- Cover on the left upper flank of a floor-cleaning robot. It carries a bonded camera pod and a marker lamp, and hides the camera's cable exit.
- Datum: floor under the rear axle's middle; x right, y forward, z up (mm).
- It lies on a rotomoulded plastic tank with a smooth, double-curved skin. M4 threads in bosses that stand about 0.7 mm out of the skin, near: (-338, -222, 1040), (-338, -100, 1083), (-432, 196, 935), (-445, 32, 870), (-464, 366, 684), (-464, 200, 682).
- Cable exit: y -30, z 1000; the plug needs 24 mm.
- Lamp: push-in stem of 8 mm at y 280, z 686.
- Room: the top console's edge ends at x -270, but the feet of a grab handle reach x -310 from y -95 to -245; the lower body begins at z 650.
- People lean on it and trucks scuff it, so it gets replaced.
- 200 a year.

The panel is a large, thin, curved skin with no ribs: about 640 mm long and 430 high. At 200 a year an injection mould that size is hard to pay for. Vacuum forming needs a one-sided tool, and ABS forms well, takes knocks and bonds to the camera pod.

The sheet is 3 mm thick and follows the tank's skin at a gap of 0.8 mm, measured along the tool's pull. The gap takes up small bumps only: over 640 mm a rotomoulded skin may stray by 0.5%, or about 3 mm. The thin sheet has to bend for the rest as its screws draw it onto their bosses. When someone leans on the panel the gap closes, and the tank carries the load.

The tool's pull points outward from the flank, so the whole surface draws without an undercut. The outline is two smooth curves and a straight foot, trimmed on a router along the same direction. It stays above z 650 and short of the console and the grab handle.

Six 4.5 mm holes take the M4 screws, one of 8 mm the lamp and one of 24 mm the camera's plug. They are drilled in a fixture, square to the surface, so that screw heads sit flat.

The part in build123d (millimetres):

```python
"""Left flank panel, drawn as it lies on its forming tool: z is the pull, x runs back and up along the flank, and the origin is the point (-430, 70, 900) from the robot's datum."""

from bisect import bisect
from functools import cache
from math import ceil, comb
from build123d import *

UP = (0, 0, 1)
RIGHT = (1, 0, 0)
FORE = (0, 1, 0)
SIDES = (-1, 1)
CUT, KEEP = Mode.SUBTRACT, Mode.INTERSECT
CLEAR = {3: 3.4, 4: 4.5, 5: 5.5, 6: 6.6, 8: 9, 10: 11, 12: 13.5}  # ISO 273, medium
DOME = [
    (655, 466, 976, -402, 2.4, 8.6, 4.5, 3.9),
    (830, 457, 898, -380, 2.7, 9.0, 4.4, 4.1),
    (1045, 428, 880, -378, 2.6, 7.2, 4.4, 4.3),
    (1120, 405, 860, -285, 2.6, 5.8, 3.9, 3.9),
    (1138, 248, 465, -170, 2.3, 3.2, 3.0, 3.0),
    (1166, 70, 165, 25, 2.0, 2.0, 2.0, 2.0),
]
WAIST_Y = 95
COVER_WALL = 3
COVER_GAP = 0.8
CAVITY_X = 228
FLANK_FRONT = [(466, 400, 660), (458, 345, 770), (436, 235, 915), (405, 150, 1005), (355, 82, 1075)]
FLANK_BACK = [(333, 10, 1093), (326, -90, 1092), (325, -185, 1067), (334, -243, 1030), (388, -202, 990), (427, -95, 935), (445, 12, 862), (458, 111, 764), (466, 190, 660)]
FLANK_SCREWS = [(338, -222, 1040), (338, -100, 1083), (432, 196, 935), (445, 32, 870), (464, 366, 684), (464, 200, 682)]


def at(x, y, z, way=UP, across=None):
    """A place whose z axis points the given way."""
    way = Vector(way).normalized()
    across = Vector(across or (FORE if abs(way.X) > 0.9 else RIGHT))
    return Plane((x, y, z), x_dir=across - way * across.dot(way), z_dir=way).location


def axis_of(place):
    return Plane(place).z_dir


def seen_from(parent, places):
    return [parent.inverse() * p for p in places]


def outline(points):
    """A face through corners (u, v) or (u, v, radius)."""
    area = sum(a[0] * b[1] - a[1] * b[0] for a, b in zip(points, [*points[1:], points[0]]))
    with BuildSketch() as sketch:
        Polygon(*[p[:2] for p in points[:: 1 if area > 0 else -1]], align=None)
        for u, v, radius in (p for p in points if len(p) == 3):
            fillet(sketch.vertices().sort_by_distance((u, v, 0))[0], radius)
    return sketch.face()


def plate(shape, low, high, plane=Plane.XY, mode=Mode.ADD):
    """Extrudes a face or a list of corners between two heights over a plane."""
    plane = Plane(plane) if isinstance(plane, Location) else plane
    extrude(plane.offset(low) * (outline(shape) if isinstance(shape, list) else shape), high - low, dir=plane.z_dir, mode=mode)


def turned(profile, on=Location(), mode=Mode.ADD):
    """Revolves corners (diameter, z) or (diameter, z, radius) about z."""
    revolve(on * (Plane.XZ * outline([(p[0] / 2, *p[1:]) for p in profile])), Axis(on.position, axis_of(on)), mode=mode)


def level(t):
    """The row of the tank's dome at t, from 0 at its foot to 1 at its top."""
    n = len(DOME) - 1
    weights = [comb(n, k) * t**k * (1 - t) ** (n - k) for k in range(n + 1)]
    return [sum(w * v for w, v in zip(weights, column)) for column in zip(*DOME)]


LEVELS = [level(k / 1000) for k in range(1001)]
LEVELS.insert(0, [a - 120 * (b - a) for a, b in zip(*LEVELS[:2])])
HEIGHTS = [row[0] for row in LEVELS]


def in_plan(row, x, y):
    end, across, along = (row[2], *row[4:6]) if y > WAIST_Y else (row[3], *row[6:8])
    return abs(x / row[1]) ** across + abs((y - WAIST_Y) / (end - WAIST_Y)) ** along < 1


def in_dome(x, y, z):
    k = max(bisect(HEIGHTS, z), 1)
    if k == len(LEVELS):
        return False
    share = (z - HEIGHTS[k - 1]) / (HEIGHTS[k] - HEIGHTS[k - 1])
    return in_plan([a + share * (b - a) for a, b in zip(LEVELS[k - 1], LEVELS[k])], x, y)


def crossing(inside, low, high):
    for _ in range(32):
        middle = (low + high) / 2
        low, high = (middle, high) if inside(middle) else (low, middle)
    return low


def to_skin(point, way, inside=in_dome, depth=60):
    """How far the skin lies from a point, going out that way."""
    (x, y, z), (dx, dy, dz) = point, way
    while not inside(x - depth * dx, y - depth * dy, z - depth * dz) and depth < 600:
        depth += 20
    return crossing(lambda s: inside(x + s * dx, y + s * dy, z + s * dz), -depth, 600)


def on_skin(point, way, out=0, inside=in_dome):
    """The place where a line meets the skin, square to it."""
    plane = Plane(at(*point, way))
    a, b, c = (p + plane.z_dir * to_skin(p, plane.z_dir, inside) for p in (plane.origin, plane.origin + plane.x_dir / 100, plane.origin + plane.y_dir / 100))
    return at(*a, (b - a).cross(c - a)) * Pos(0, 0, out)


def facet(height, u, v, out=0):
    """Point and normal of a formed sheet over (u, v) of its tool."""
    normal = Vector(height(u, v) - height(u + 0.2, v), height(u, v) - height(u, v + 0.2), 0.2).normalized()
    return Vector(u, v, height(u, v)) + normal * out, normal


def under_sheet(height, trim, out=0, pitch=20, margin=12):
    """All that lies under a formed sheet, a little wider than its trim line."""
    box = trim.bounding_box()
    us, vs = ([low - margin + k * (size + 2 * margin) / n for k in range(n + 1)] for low, size in ((box.min.X, box.size.X), (box.min.Y, box.size.Y)) for n in [ceil((size + 2 * margin) / pitch)])
    top = Shell.make_loft([Wire([Edge.make_spline([facet(height, u, v, out)[0] for v in vs], parameters=vs)]) for u in us]).face()
    return Solid.extrude(top, (0, 0, -400))


def formed(height, trim, low, high, pitch=20):
    """A sheet between two distances from its tool, trimmed along the pull."""
    plate(trim, -250, 150)
    add(under_sheet(height, trim, high, pitch), mode=KEEP, clean=False)
    add(under_sheet(height, trim, low, pitch), mode=CUT, clean=False)


def flat_on(plane, point):
    return tuple(plane.to_local_coords(Vector(point)))[:2]


def sheet_place(plane, height, point, out):
    """The place on a formed sheet that lies over a point of the skin."""
    origin, normal = facet(height, *flat_on(plane, point), out)
    return plane.location * at(*origin, normal)


FLANK_PLANES = {s: Plane(at(s * 430, 70, 900, (s * 0.87, -0.12, 0.48), (0, s * 0.8, -s * 0.6))) for s in SIDES}


def flank_height(side):
    plane = FLANK_PLANES[side]
    return lambda u, v: to_skin(plane.origin + plane.x_dir * u + plane.y_dir * v, plane.z_dir) + COVER_GAP


def on_flank(side, point, out=0.05):
    return sheet_place(FLANK_PLANES[side], flank_height(side), (side * point[0], *point[1:]), COVER_WALL + out)


FLANK_FIX = {s: [on_flank(s, p) for p in FLANK_SCREWS] for s in SIDES}
MARKERS = {s: on_flank(s, (465, 280, 686), 0.1) for s in SIDES}
CONDUITS = {s: at(s * (CAVITY_X - 10), -30, 1000, (s, 0, 0), (0, s, 0)) for s in SIDES}  # pod cables cross the tank here


def cutter(d, depth, countersink=None, free_form=False):
    mouth = [(d, (d - countersink) / 2), (countersink + 6, 3)] if countersink else [(d, 3)]
    tool = round_part((0, -depth), (d, -depth), *mouth, (0, 3)).solid()
    return tool.transform_geometry(Matrix()) if free_form else tool


def drill(holes):
    """Cuts holes (diameter, depth, places) in one go; a countersink may follow, and whether it lies in the sculpted skin."""
    add([place * cutter(d, depth, *sink) for d, depth, places, *sink in holes for place in places], mode=CUT, clean=False)


@cache
def flank_trim(side):
    front, back = ([Vector(flat_on(FLANK_PLANES[side], (side * x, y, z))) for x, y, z in points] for points in (FLANK_FRONT, FLANK_FRONT[-1:] + FLANK_BACK))
    return Face(Wire([Edge.make_spline(front), Edge.make_spline(back), Edge.make_line(back[-1], front[0])]))


def flank_holes(side):
    holes = [(CLEAR[4], FLANK_FIX[side]), (8, [MARKERS[side]]), (24, [on_flank(side, tuple(on_skin(CONDUITS[1].position, RIGHT).position))])]
    return [(d, 6, seen_from(FLANK_PLANES[side].location, places)) for d, places in holes]


def make_right_flank_panel():
    with BuildPart() as panel:
        formed(flank_height(1), flank_trim(1), 0, COVER_WALL)
        drill(flank_holes(1))
    return panel.part


def round_part(*profile):
    with BuildPart() as part:
        turned(list(profile))
    return part.part


part = make_right_flank_panel()

with BuildPart() as left:
    add(part)
    mirror(about=Plane.YZ, mode=Mode.REPLACE)

result = left.part
```
